The crew of a street machine works from a console that slopes at 42°. This panel closes its opening and holds the controls. The opening is 264 x 476 mm, the long side level, and its middle lies 248 mm down the slope from the face's upper edge. Around it is at least 20 mm of flat sheet, with soft foam that must stay evenly squeezed to keep rain out. M4 screws hold the panel to nuts under that sheet, each through a spacer that keeps the 3 mm foam at 2 mm. The panel carries a touch screen with a 140 x 232 mm back, a 176 x 262 mm front and four M4 threads at 160 x 220 mm, and 19 switches with 22 mm necks and nuts 26 mm across flats. The stop switch must be easy to strike, and the recovery key must be far from the reset button. One per machine, 150 a year.

This is a flat plate full of holes, so it is laser cut in one pass from 1.5 mm 5052-H32 and powder coated.

At 304 x 516 mm it laps the opening by 20 mm all round. Sixteen 4.5 mm holes follow all four edges at no more than 100 mm apart, so that the thin edge cannot lift off the foam between screws.

The screen's cut-out is 142 x 234 mm, 1 mm clear of its back on each side. It sits left of the middle, which leaves room for two columns of buttons on the right, with a row below.

The switch holes are 22.3 mm. Their least pitch is 40 mm, and a 26 mm nut is 30 mm over its corners, so a tube spanner still fits over it. The stop switch has the upper left corner. The recovery key is 70 mm below it, and the reset button is in the opposite lower corner, more than 400 mm from the key.

The model, in CadQuery:

```python
"""Facia. x runs down the slope from the face's upper edge, y from its middle to the operator's right, and z out of the face."""

import cadquery as cq

CLEAR = {3: 3.4, 4: 4.5, 5: 5.5, 6: 6.6, 8: 9, 10: 11}


def grid(xs, ys):
    return [(x, y) for x in xs for y in ys]


def square(x, y):
    return grid((-x, x), (-y, y))


def within(frame, places):
    return [(frame[0] + x, frame[1] + y) for x, y in places]


SHELF = 1.5
FACIA_MIDDLE, FACIA_SIZE, FACIA_LAP, FACIA_T = 248, (304, 516), 20, SHELF
FACIA_ROWS = [[(size - FACIA_LAP) * (k / bays - 0.5) for k in range(bays + 1)] for size, bays in zip(FACIA_SIZE, (3, 5))]
FACIA_SCREWS = within((FACIA_MIDDLE, 0), grid(FACIA_ROWS[0], FACIA_ROWS[1][::5]) + grid(FACIA_ROWS[0][::3], FACIA_ROWS[1][1:-1]))  # along all four edges
SCREEN_AT = (218, -50)
SCREEN_BACK = (140, 232)
SCREEN_SCREWS = square(80, 110)
PANEL_HOLE = 22.3  # for 22 mm panel switches
BUTTON_PITCH, BUTTON_ROW = 40, 350
STOP_AT, RESET_AT = (145, -212), (BUTTON_ROW, 205)
RECOVERY_AT = (215, -212)
BUTTONS = {"Green button": [(BUTTON_ROW, -205), (285, -212)],
           "Red button": [(BUTTON_ROW, -45 + k * BUTTON_PITCH) for k in range(3)],
           "Orange button": [(BUTTON_ROW, y) for y in (-150, -110, 90, 130)] + [(145 + k * 50, 125) for k in range(4)] + [(s, 205) for s in (145, 185, 290)]}
SWITCHES = {"Stop button": [STOP_AT], "Blue button": [RESET_AT], "Recovery valve": [RECOVERY_AT], **BUTTONS}


def rounded_plate(size, radius, at):
    return (
        cq.Workplane("XY")
        .box(*size, FACIA_T, centered=(True, True, False))
        .edges("|Z")
        .fillet(radius)
        .translate((*at, 0))
    )


window = rounded_plate([v + 2 for v in SCREEN_BACK], 3, SCREEN_AT)

facia = (
    rounded_plate(FACIA_SIZE, 6, (FACIA_MIDDLE, 0))
    .cut(window)
    .faces(">Z")
    .workplane(origin=(0, 0, 0))
    .pushPoints(FACIA_SCREWS + within(SCREEN_AT, SCREEN_SCREWS))
    .hole(CLEAR[4])
    .faces(">Z")
    .workplane(origin=(0, 0, 0))
    .pushPoints(sum(SWITCHES.values(), []))
    .hole(PANEL_HOLE)
)

result = facia
```
